Design the sheet for a servo motor's stator stack, 65 mm long, with twelve coils round a ten-pole rotor.

- Rotor: 82.6 mm across, with a running gap of 0.6 to 0.8 mm.
- Housing: a 118 mm aluminium bore that goes on hot and must grip by 0.15 to 0.2 mm.
- Two 5 mm pins in line along the top of the housing reach in to 56.4 mm from the axis and must lock the stack.
- Each coil has 39 turns of 1.12 mm wire in neat layers, over 0.25 mm liners. No winding needle fits between finished coils.
- An insulator on each tooth end has a 2 mm peg, 54.1 mm from the axis on the tooth's centre line.
- Cogging must stay low.
- As many rotor sheets, 78 mm across, are needed in the same steel.
- 2.6 million a year.

At 2.6 million a year this is work for a progressive die, in 0.5 mm M400-50A; 130 sheets make the 65 mm. The bore is 84 mm, for a gap of 0.7, and the 78 mm rotor sheet can be cut from the disc that falls out of it. The outside is 118.18 mm, for 0.18 of grip.

The coils need open access, so the ring is sheared along twelve seams. Eleven end at a 0.8 mm hole with a 0.5 mm hinge outside it, and the twelfth opens through a 1.2 mm notch. The stack unrolls for winding and closes again.

Teeth are 10 mm wide. At a hinge 5 mm of yoke remains, half a tooth, which is the share of flux it carries. The slot's floor bends in at the seam to keep that depth. The opening leaves 4.7 mm, nearly the same, so it adds little cogging. Slot mouths are 3.5 mm. A notch 5.1 mm wide takes the pins, and 2.1 mm holes take the pegs.

CAD program (build123d, mm):

```python
"""Stator lamination. Twelve segments, sheared apart but for a hinge at the rim; the first seam ends in a notch instead, so that the ring opens."""

import math
from build123d import *

STATOR_D = 118
STATOR_PIN = (5, 6)
SHEET = 0.5
SHRINK_FIT = 0.18  # the frame goes on at 180 C, and grips up to 120 C at the least; it runs at 95 C
TEETH, STATOR_BORE, TOOTH_W, SLOT_MOUTH = 12, 84, 10, 3.5
TOOTH_PITCH = 360 / TEETH
SLOT_IN, SLOT_OUT, SLOT_CORNER = 43.3, 53, 0.5  # along a tooth, from the axis
SLOT_END = 53.3  # along a seam, from the axis: the floor bends in there, so that the yoke keeps its depth beside the hinge
HINGE_W, HINGE_HOLE, SEAM, OPENING_D = 0.5, 0.8, 0.02, 1.2  # the segments hang together at the rim, and are unrolled to be wound
HINGE_R = (STATOR_D + SHRINK_FIT - HINGE_HOLE) / 2 - HINGE_W
NOTCH_W, NOTCH_FLOOR = STATOR_PIN[0] + 0.1, 56.2
PEG_R = 54.1
PEG_HOLE = 2.1
CORE_CORNER = 0.25


def lean(depth, angle):
    """What a face gives way over a depth, at that draft."""
    return depth * math.tan(math.radians(angle))


def polar(radius, angle):
    return radius * math.cos(math.radians(angle)), radius * math.sin(math.radians(angle))


def turned(corner, angle):
    """A corner (u, v), or (u, v, radius), turned about the axis."""
    u, v, *radius = corner
    return (*polar(math.hypot(u, v), angle + math.degrees(math.atan2(v, u))), *radius)


def circle_of(diameter, count, first):
    return [polar(diameter / 2, first + 360 * k / count) for k in range(count)]


def outline(corners, plane=Plane.XY):
    """A sketch through corners (u, v), or (u, v, radius) where they are rounded."""
    with BuildSketch(plane) as sketch:
        Polygon(*[corner[:2] for corner in corners], align=None)
        for u, v, radius in (corner for corner in corners if len(corner) == 3):
            fillet(sketch.vertices().sort_by_distance((u, v, 0))[0], radius)
    return sketch.sketch


def off_lane(u, gap):
    """The place (u, v) beside the tooth on x that lies a gap short of the middle of the slot."""
    return u, lean(u, TOOTH_PITCH / 2) - gap / math.cos(math.radians(TOOTH_PITCH / 2))


def floor_knee(inset):
    """Where the slot's floor turns from square to the tooth to square to the seam, that far off the iron."""
    u, (cos, sin) = SLOT_OUT - inset, polar(1, TOOTH_PITCH / 2)
    return u, (SLOT_END - inset - u * cos) / sin


def slot_corners():
    """The slot between the tooth on x and the next one; its mouth runs on into the bore."""
    side = [off_lane(STATOR_BORE / 2 - 3, SLOT_MOUTH / 2), off_lane(SLOT_IN, SLOT_MOUTH / 2),
            (SLOT_IN, TOOTH_W / 2, SLOT_CORNER), (SLOT_OUT, TOOTH_W / 2, SLOT_CORNER), floor_knee(0)]
    return [*side, *[turned((u, -v, *radius), TOOTH_PITCH) for u, v, *radius in side[::-1]]]


OPENING = polar(HINGE_R + HINGE_HOLE / 2, TOOTH_PITCH / 2)  # it takes hardly more of the yoke than a hinge does, or the motor would cog
HINGES = circle_of(2 * HINGE_R, TEETH, TOOTH_PITCH / 2)[1:]


def notch_corners():
    return [(-NOTCH_W / 2, NOTCH_FLOOR, CORE_CORNER), (NOTCH_W / 2, NOTCH_FLOOR, CORE_CORNER), (NOTCH_W / 2, STATOR_D / 2 + 1), (-NOTCH_W / 2, STATOR_D / 2 + 1)]


with BuildPart() as lamination:
    with BuildSketch():
        Circle((STATOR_D + SHRINK_FIT) / 2)
        Circle(STATOR_BORE / 2, mode=Mode.SUBTRACT)
        with PolarLocations(0, TEETH):
            add(outline(slot_corners()), mode=Mode.SUBTRACT)
        with PolarLocations(PEG_R, TEETH):
            Circle(PEG_HOLE / 2, mode=Mode.SUBTRACT)
        with PolarLocations(HINGE_R, TEETH, TOOTH_PITCH / 2):
            Rectangle(HINGE_R - SLOT_OUT, SEAM, align=(Align.MAX, Align.CENTER), mode=Mode.SUBTRACT)
        for holes, diameter in ((HINGES, HINGE_HOLE), ([OPENING], OPENING_D)):
            with Locations(*holes):
                Circle(diameter / 2, mode=Mode.SUBTRACT)
        add(outline(notch_corners()), mode=Mode.SUBTRACT)
    extrude(amount=SHEET)

result = lamination.part
```
